We need the hidden core of a twelve-sided twisty puzzle, 200,000 a year. It holds twelve screws, one on each face axis of a regular dodecahedron; neighbouring axes are 63.43° apart. All distances are from the core's middle.

- Screws: steel, thread-forming, 2.5 mm, pitch 0.8 mm. The tip is at 5.4 mm; the thread runs out to 17.4 mm, then comes plain 2.5 mm shank.
- A player may retighten the screws, but each must stop after half a turn (0.4 mm), before its spring is solid.
- A centre turns on each shank. Its stem ends at 18.5 mm and must not touch the core.
- Load: 15 N outward on a centre's rim, 11.3 mm off the screw's axis.

It works indoors, up to 60 °C. Our moulds have no slanted slides.

Twelve screws that form their own thread and get readjusted call for a tough plastic: PA6, injection moulded. A 10 mm hub carries round arms 5.5 mm across at their ends, 2.2 times the screw. They end at 17.5 mm, 1 mm short of the stems.

The rim load bends an arm by 15 × 11.3 = 170 N·mm. Even at the mouth, where the lead-in leaves least material, that is 12 MPa.

The mould pulls along two opposite arms, whose pilots are cored. The other ten arms slant, so webs fill the undercuts between upper and lower ones, and a jig drills their pilots: 2 mm wide and 13.5 mm deep, which leaves 1.4 mm beyond the screw's tip. A pilot left open to one side would mould without drilling, but the screw would spread it.

Each mouth has a 90° lead-in, 3.5 mm across. It narrows to 2.5 mm at 17.0 mm, so the plain shank stops there after 0.4 mm.

The model, in FreeCAD:

```python
"""Core. Every arm has a closed round pilot with a lead-in."""

import FreeCAD as App
import Part
from FreeCAD import Vector
from math import atan, degrees, radians, tan

ACROSS = 70
AXIS_ANGLE = degrees(atan(2))  # between neighbouring faces
FIFTH = 72
DRAFT, SLIGHT_DRAFT, SHUT_OFF = 1, 0.6, 3
SLOPE = tan(radians(DRAFT))
HUB_R, ARM_R, ARM_END = 5, 2.75, 17.5
WEB_SIDE = 3.2  # from an arm's axis to the flanks of its webs
PILOT_D, PILOT_DEPTH, MOUTH_D = 2, 13.5, 3.5


def leaning(tilt, bearing):
    """The location in the middle of the puzzle whose Z axis leans from Z by tilt, toward bearing."""
    turn = App.Rotation(Vector(0, 0, 1), bearing) * App.Rotation(Vector(0, 1, 0), tilt)
    return App.Placement(Vector(0, 0, 0), turn)


CENTRE_SIDES = [leaning(AXIS_ANGLE, k * FIFTH) for k in range(5)]
CORE_AXES = [leaning(180, 0), *[leaning(180 - AXIS_ANGLE, (k + 0.5) * FIFTH) for k in range(5)], *CENTRE_SIDES, leaning(0, 0)]
SLANTED_AXES = CORE_AXES[1:-1]


def placed(body, locations):
    """Copies of the body at all the locations."""
    copies = []
    for location in locations:
        copy = body.copy()
        copy.Placement = location * body.Placement
        copies.append(copy)
    return copies


def half_space(location, offset, depth):
    """A block on one side of a plane, large enough to trim a web."""
    corner = Vector(-ACROSS, -ACROSS, min(offset, offset + depth))
    block = Part.makeBox(2 * ACROSS, 2 * ACROSS, abs(depth), corner)
    block.Placement = location
    return block


def core_moulding():
    """A spider with a round arm on every face axis. The two pilots along the pull are cored."""
    # With no slanted slides, a web fills the shadow between each upper arm and the lower arm beside it
    web = (
        half_space(leaning(AXIS_ANGLE - 90, 0), 0, -ACROSS)  # the middle of the upper arm, and its flank
        .common(half_space(leaning(90 - SHUT_OFF, 90), WEB_SIDE, -ACROSS))
        .common(half_space(leaning(90 - AXIS_ANGLE, FIFTH / 2), 0, ACROSS))  # the same of the lower arm
        .common(half_space(leaning(90 - SHUT_OFF, 90 + FIFTH / 2), -WEB_SIDE, ACROSS))
    )
    turns = [leaning(0, k * FIFTH) for k in range(5)]
    webs = placed(web, turns) + placed(web.mirror(Vector(0, 0, 0), Vector(0, 1, 0)), turns)

    pull = [CORE_AXES[0], CORE_AXES[-1]]
    arm = Part.makeCylinder(ARM_R, ARM_END)
    pull_arm = Part.makeCone(ARM_R + ARM_END * SLOPE, ARM_R, ARM_END)
    pilot = Part.makeCone(PILOT_D / 2 - ARM_END * tan(radians(SLIGHT_DRAFT)), PILOT_D / 2, ARM_END)
    mouth = Part.makeCone(0, MOUTH_D / 2, MOUTH_D / 2, Vector(0, 0, ARM_END - MOUTH_D / 2))
    return (
        Part.makeSphere(HUB_R)
        .fuse(webs)
        .fuse(placed(arm, SLANTED_AXES))
        .fuse(placed(pull_arm, pull))
        .cut(placed(pilot, pull))
        .cut(placed(mouth, pull))
    )


# With no slanted slides, the ten slanted pilots are drilled and countersunk in a jig
sink_depth = (MOUTH_D - PILOT_D) / 2
drill = Part.makeCylinder(PILOT_D / 2, PILOT_DEPTH, Vector(0, 0, ARM_END - PILOT_DEPTH)).fuse(
    Part.makeCone(PILOT_D / 2, MOUTH_D / 2, sink_depth, Vector(0, 0, ARM_END - sink_depth))
)
core = core_moulding().cut(placed(drill, SLANTED_AXES)).removeSplitter()

result = core
Part.show(result)
```
